- Fixed foot of a six-axis robot arm; holds its swing stop and cable connections. 600 a year.
- Datum: floor z 0, swing axis x = y = 0, x forward; mm.
- Floor: M16 anchors at (±177.5, ±177.5), 8 mm pins at (±150, ±150).
- Reducer carrier: seat z 186, pilot 176, nine M12 on a 142 circle, in threes 24° apart about 0°, 120° and 240°, driven from below. Its 250 mm case turns above z 197, and the heads of its M10 screws, on a 233 circle, hang to z 187.
- Cable tube pressed in on the axis, 62 across, 22 deep; its 51.4 mm liner hangs to z 150.
- Rear connector panel: x −275, centre z 78, M5 at ±84 by ±60.
- Closing plate below: z 7, six M5 on 372.
- Rating plate on one side: M3 at ±40 by ±32.
- Turret: turns above z 259; at zero an 8 mm pin goes through its lug into the stop at (−174, 0).
- Tie bridge for the cables: lies on z 18, two M4 from below at (−105, ±37).
- Earth screw: M5 in the box at (−253, −74, 88), driven from the rear.
- Bumper, 50 across at radius 164, 6.5° to the right of the arm's forward line, z 207 to 257: stop it beyond ±155° of swing, 69 kN.
- Tilting moment 3 kN m, twist 2.45 kN m. Coolant mist.

Weight at the floor costs nothing, and the shape is a hollow shell with many bosses, so I sand cast it in grey iron and mill only the fitting faces.

A bell with a wall of about 13 mm widens from 262 mm under the neck to 378 mm at the foot and leads the tilting moment out to the anchors. With the arm over one corner, the anchor opposite pulls about 3,000 / 0.502 = 6 kN, which the feet, 25 mm thick under the washers, take easily.

The deck under the reducer is 29 mm thick, and 26 mm at the screw seats. Its nine screws enter from inside the bell, because the turning case covers everything outside. A cored hole through the deck passes the liner and the cables.

A box with walls of 9 to 11 mm runs back from the bell to the panel. The stop is a hollow, wedge-shaped post on its roof, with flanks that meet the bumper squarely. The roof around it is 26 mm thick, since the 69 kN blow tries to tip the post.

The model, in CadQuery:

```python
"""Base."""

import math
import cadquery as cq

UP, DOWN, BACK = (0, 0, 1), (0, 0, -1), (-1, 0, 0)
STOCK = 3  # machining allowance on castings
LEAD_IN = 0.5  # chamfer on pilots and seats
DRILL_POINT = math.tan(math.radians(20))  # of a 140 degree drill, over its radius
RING_CORD, RING_DEPTH = 3, 2.3  # the O-ring under the reducer is squeezed 23%
GASKET_GAP = 1
PITCH = {3: 0.5, 5: 0.8}
CLEAR = {4: 4.5, 12: 13.5, 16: 18}


def polar(r, angle):
    return r * math.cos(math.radians(angle)), r * math.sin(math.radians(angle))


def spread(count, start=0):
    return [start + 360 * k / count for k in range(count)]


def corners(u0, u1, v0, v1, r):
    """The four circles of a rounded rectangle."""
    return [(u1 - r, v0 + r, r), (u1 - r, v1 - r, r), (u0 + r, v1 - r, r), (u0 + r, v0 + r, r)]


def outline(circles, plane, height=0, inset=0):
    """A taut line round circles (u, v, r), anticlockwise; a negative r is a hollow."""
    rounds = [(u, v, r - inset) for u, v, r in circles]
    pairs = list(zip(rounds, rounds[1:] + rounds[:1]))
    normals = [math.atan2(b[1] - a[1], b[0] - a[0]) - math.acos((a[2] - b[2]) / math.dist(a[:2], b[:2])) for a, b in pairs]

    def on(c, angle):
        return c[0] + c[2] * math.cos(angle), c[1] + c[2] * math.sin(angle)

    path = cq.Workplane(plane).workplane(offset=height).moveTo(*on(rounds[0], normals[-1]))
    for (a, b), before, after in zip(pairs, normals[-1:] + normals, normals):
        turn = (after - before) % math.tau - (math.tau if a[2] < 0 else 0)
        path = path.threePointArc(on(a, before + turn / 2), on(a, after)).lineTo(*on(b, after))
    return path.close().val()


def slab(circles, plane, *levels):
    """An outline lofted through levels (height, inset); the insets give the draft."""
    return cq.Workplane(obj=cq.Solid.makeLoft([outline(circles, plane, *level) for level in levels], True))


def blend(part, other, radius):
    """Joins two parts and rounds the edges where they meet."""
    old = cq.Compound.makeCompound(part.edges().vals() + other.edges().vals())

    def is_new(edge):
        return old.distance(cq.Vertex.makeVertex(*edge.positionAt(0.5).toTuple())) > 0.01

    return part.union(other).edges().filter(is_new).fillet(radius)


def turned(profile, points, out):
    """Round cutters of half section (r, z) at points; z points out of the metal."""
    cutter = cq.Workplane("XZ").polyline(profile).close().revolve(360, (0, 0, 0), (0, 1, 0)).val()
    return cq.Workplane().newObject([cutter.moved(cq.Location(cq.Plane(p, normal=out))) for p in points])


def seat(points, out, d, stock):
    """Round faces, cleaned of their stock."""
    return turned([(0, 0), (d / 2, 0), (d / 2, stock), (0, stock)], points, out)


def bore(at, out, d, depth):
    r = d / 2
    return turned([(0, 0), (0, -depth), (r, -depth), (r, -LEAD_IN), (r + LEAD_IN, 0)], [at], out)


def drill(points, out, d, depth):
    r = d / 2
    return turned([(0, 0), (r, 0), (r, -depth), (0, -depth - r * DRILL_POINT)], points, out)


def tap(points, out, d, depth):
    pitch = PITCH[d]
    r, drilled = round(d - pitch + 0.01, 1) / 2, depth + 3 * pitch
    profile = [(0, 0), (d / 2, 0), (d / 2, -depth), (r, -depth), (r, -drilled), (0, -drilled - r * DRILL_POINT)]
    return turned(profile, points, out)


def ring_groove(at, out, d):
    r = (d + RING_CORD) / 2
    return turned([(r - 2, 0), (r + 2, 0), (r + 2, -RING_DEPTH), (r - 2, -RING_DEPTH)], [at], out)


RV1_OUTPUT, RV1_FACE = 176, 73
RV1_OUT = [polar(142 / 2, g + a) for g in spread(3) for a in (-24, 0, 24)]  # bolt circle of the output
CASE_RING = 80
ZERO_PIN = 8
BRIDGE_SPAN = 74

FOOT_XY, FOOT_R, FOOT_H, FOOT_SEAT, DOWEL_XY = 177.5, 36, 33, 25, 150
PLATE_Z, PLATE_WAIST, PLATE_HOLLOW = (7, 25), 196, 700
BELL = [(189, 28), (172, 53), (151, 86), (139, 115), (133, 145), (131, 166)]
BELL_TOP, BELL_WALL, NECK_R, NECK_TOP, DECK_UNDER = 172, 12, 105, 195, 160
BOX_X, BOX_Y, BOX_TOP, BOX_WALL, BOX_DRAFT = -275, 96, 150, 11, 2
TURRET_Z = 259  # underside of the turret
CARRIER_Z = TURRET_Z - RV1_FACE
TUBE_1_SEAT, TUBE_1_DEPTH = 62, 22
CABLE_WAY, CABLE_WAY_LIP = 54, 5  # cored through the deck; the liner of the cable tube reaches down past its lip
FLOOR_BOLTS = [(x, y) for x in (FOOT_XY, -FOOT_XY) for y in (FOOT_XY, -FOOT_XY)]
PANEL_Z = 78
PANEL_HOLES = [(u, v) for u in (-84, 84) for v in (-60, 60)]
MOUTH, MOUTH_LAND = (2 * (BOX_Y - BOX_WALL), BOX_TOP - PLATE_Z[0] - 2 * BOX_WALL, 26), 5
MOUTH_RECESS = (MOUTH[0] + 2 * MOUTH_LAND, MOUTH[1] + 2 * MOUTH_LAND, MOUTH[2] + MOUTH_LAND)
MOUTH_AT = (BOX_X + GASKET_GAP, 0, (PLATE_Z[0] + BOX_TOP) / 2)
BOTTOM_HOLES = [polar(186, a) for a in spread(6, 30)]
STOP_1, STOP_1_TOP = [(-170, 0, 25), (-232, 39, 6), (-232, -39, 6)], 238  # the stop post of axis 1: a wedge, whose flanks meet the bumper squarely
STOP_1_ROOM, STOP_1_ROOF, STOP_1_ROOF_X = [(-182, 0, 11), (-216, 18, 6), (-216, -18, 6)], 26, -250  # the room in it, and the box's thick roof under it
RATING_OUT = (0, PLATE_Z[0] - BOX_TOP, BOX_DRAFT)
RATING_FACE = cq.Plane((-212, BOX_DRAFT / 2 - BOX_Y, (PLATE_Z[0] + BOX_TOP) / 2), (1, 0, 0), RATING_OUT)
RATING_HOLES = [(u, v) for u in (-40, 40) for v in (-32, 32)]
BASE_BRIDGE_X, BASE_BRIDGE_Z = -105, PLATE_Z[0] + BOX_WALL
BASE_BRIDGE_SUNK = 3  # its screws' heads lie above the bottom plate
BASE_BRIDGE_SCREWS = [(BASE_BRIDGE_X, s * BRIDGE_SPAN / 2, PLATE_Z[0] + BASE_BRIDGE_SUNK) for s in (1, -1)]
CARRIER_SCREWS = [(x, y, DECK_UNDER) for x, y in RV1_OUT]
ZERO_1 = (-174, 0, 254)  # pin hole in the ridge of the stop post
BASE_EARTH = (BOX_X + 22, -74, 88)


def base_core():
    lip = CABLE_WAY / 2, DECK_UNDER - STOCK
    wall = [(r - BELL_WALL - 1, z - 4) for r, z in BELL[:-1]]
    core = (
        cq.Workplane("XZ")
        .spline(wall)
        .tangentArcPoint((NECK_R, DECK_UNDER - STOCK), relative=False)
        .lineTo(lip[0] + CABLE_WAY_LIP, lip[1])
        .tangentArcPoint((lip[0], lip[1] + CABLE_WAY_LIP), relative=False)
        .lineTo(CABLE_WAY / 2, NECK_TOP)
        .lineTo(0, NECK_TOP)
        .lineTo(0, 0)
        .lineTo(wall[0][0], 0)
        .close()
        .revolve(360, (0, 0, 0), (0, 1, 0))
    )
    for y in (-52, 24):  # ledges for the tie bridge
        ledge = cq.Workplane().box(BASE_BRIDGE_X + 12 - BOX_X, 28, BOX_WALL, centered=False)
        core = core.cut(ledge.translate((BOX_X, y, PLATE_Z[0])))
    room = corners(BOX_WALL - BOX_Y, BOX_Y - BOX_WALL, BASE_BRIDGE_Z, BOX_TOP - BOX_WALL, MOUTH[2])
    core = core.union(slab(room, "YZ", (BOX_X - 10, 0), (STOP_1_ROOF_X, 0)))
    room = corners(BOX_WALL - BOX_Y, BOX_Y - BOX_WALL, BASE_BRIDGE_Z, BOX_TOP - STOP_1_ROOF, MOUTH[2])
    core = core.union(slab(room, "YZ", (STOP_1_ROOF_X, 0), (-70, 0)))
    core = core.union(slab(STOP_1_ROOM, "XY", (BOX_TOP - 30, 0), (222, 2)))
    x, y, z = BASE_EARTH
    return core.cut(slab([(y, z, 8), (y - 18, z, 10)], "YZ", (x - 2, 0), (x + 20, -0.5)))


def base_skin():
    box = slab(corners(BOX_X - 5, -60, -BOX_Y, BOX_Y, 4), "XY", (PLATE_Z[0], 0), (BOX_TOP, BOX_DRAFT))
    box = box.intersect(slab(corners(-BOX_Y + 1, BOX_Y - 1, -200, BOX_TOP + 1, 12), "YZ", (BOX_X - 9, -1.5), (0, -1.5)))
    box = blend(box, slab(STOP_1, "XY", (BOX_TOP - 5, 0), (STOP_1_TOP, 1.6)), 6)
    ridge = [(ZERO_1[0], 0, 16), (-222, 28, 4), (-222, -28, 4)]
    box = box.union(slab(ridge, "XY", (STOP_1_TOP, 0), (ZERO_1[2], 0.4)))

    inner = FOOT_XY - 31
    pad = [(FOOT_XY, FOOT_XY, FOOT_R), (inner, FOOT_XY + 24, 10), (inner + 16, inner + 16, 26), (FOOT_XY + 24, inner, 10)]
    foot = slab(pad, "XY", (-STOCK, 0.3), (PLATE_Z[0], 0), (FOOT_H, 0.5)).faces(">Z").edges().fillet(3)

    rim = [c for a in spread(4) for c in ((*polar(PLATE_WAIST + PLATE_HOLLOW, a), -PLATE_HOLLOW),
                                          (*polar(FOOT_XY * math.sqrt(2), a + 45), FOOT_R - 1))]
    plate = slab(rim, "XY", (PLATE_Z[0], 0), (PLATE_Z[1], 0.5)).faces(">Z").edges().fillet(2)

    wall = cq.Edge.makeSpline([cq.Vector(r, 0, z) for r, z in BELL])
    brow_end = cq.Vector(BELL[-1][0] - 6.5, 0, BELL_TOP)
    toe_end = cq.Vector(BELL[0][0] + 4, 0, PLATE_Z[1] - 1)
    brow = cq.Edge.makeTangentArc(wall.endPoint(), wall.tangentAt(1), brow_end)
    toe = cq.Edge.makeTangentArc(wall.startPoint(), wall.tangentAt(0) * -1, toe_end)
    top, recess = NECK_TOP + STOCK, RV1_OUTPUT / 2 - STOCK
    neck = [(NECK_R + 0.6, BELL_TOP), (NECK_R, top), (recess, top), (recess - 1, CARRIER_Z + STOCK),
            (0, CARRIER_Z + STOCK), (0, PLATE_Z[1] - 1)]
    inside = cq.Wire.makePolygon([brow_end, *[cq.Vector(r, 0, z) for r, z in neck], toe_end])
    profile = cq.Wire.assembleEdges([wall, brow, *inside.Edges(), toe])
    bell = cq.Workplane("XZ").add(profile).toPending().revolve(360, (0, 0, 0), (0, 1, 0))

    skin = blend(bell, cq.Workplane().add(plate).add(box), 6)
    for angle in spread(4):
        skin = skin.union(foot.rotate((0, 0, 0), (0, 0, 1), angle))
    return skin


BASE_CUTS = [
    # feet
    cq.Workplane().pushPoints(FLOOR_BOLTS).rect(90, 90).extrude(-STOCK - 1),
    # carrier screws
    seat(CARRIER_SCREWS, DOWN, 22, STOCK),
    drill(CARRIER_SCREWS, DOWN, CLEAR[12], 31),
    # tie bridge screws
    seat(BASE_BRIDGE_SCREWS, DOWN, 9, BASE_BRIDGE_SUNK),
    drill(BASE_BRIDGE_SCREWS, DOWN, CLEAR[4], BOX_WALL - BASE_BRIDGE_SUNK + 1),
    # bottom plate screws
    tap([(x, y, PLATE_Z[0]) for x, y in BOTTOM_HOLES], DOWN, 5, 10),
    # neck, carrier pilot, tube seat and O-ring groove
    seat([(0, 0, NECK_TOP)], UP, 2 * NECK_R + 6, STOCK),
    bore((0, 0, NECK_TOP), UP, RV1_OUTPUT, NECK_TOP - CARRIER_Z),
    bore((0, 0, CARRIER_Z), UP, TUBE_1_SEAT, TUBE_1_DEPTH),
    ring_groove((0, 0, CARRIER_Z), UP, CASE_RING),
    # zero pin
    drill([ZERO_1], UP, ZERO_PIN, 14),
    # floor bolts and pins
    seat([(x, y, FOOT_SEAT) for x, y in FLOOR_BOLTS], UP, 38, FOOT_H - FOOT_SEAT),
    drill([(x, y, 0) for x, y in FLOOR_BOLTS], DOWN, CLEAR[16], FOOT_H + 1),
    drill([(x, y, 0) for x in (DOWEL_XY, -DOWEL_XY) for y in (DOWEL_XY, -DOWEL_XY)], DOWN, 8, FOOT_H + 2),
    # panel face, gasket recess and panel screws
    cq.Workplane("YZ", origin=(BOX_X, 0, PANEL_Z)).rect(2 * BOX_Y + 4, 150).extrude(-6),
    cq.Workplane("YZ", origin=MOUTH_AT)
    .placeSketch(cq.Sketch().rect(*MOUTH_RECESS[:2]).vertices().fillet(MOUTH_RECESS[2]))
    .extrude(-GASKET_GAP - 1),
    tap([(BOX_X, u, PANEL_Z + v) for u, v in PANEL_HOLES], BACK, 5, 12),
    # earth screw
    seat([BASE_EARTH], BACK, 18, 2),
    tap([BASE_EARTH], BACK, 5, 12),
    # rating plate screws
    tap([RATING_FACE.toWorldCoords(p) for p in RATING_HOLES], RATING_OUT, 3, 6),
]

link = base_skin().cut(base_core())
for cut in BASE_CUTS:
    link = link.cut(cut, clean=False)

result = link
```
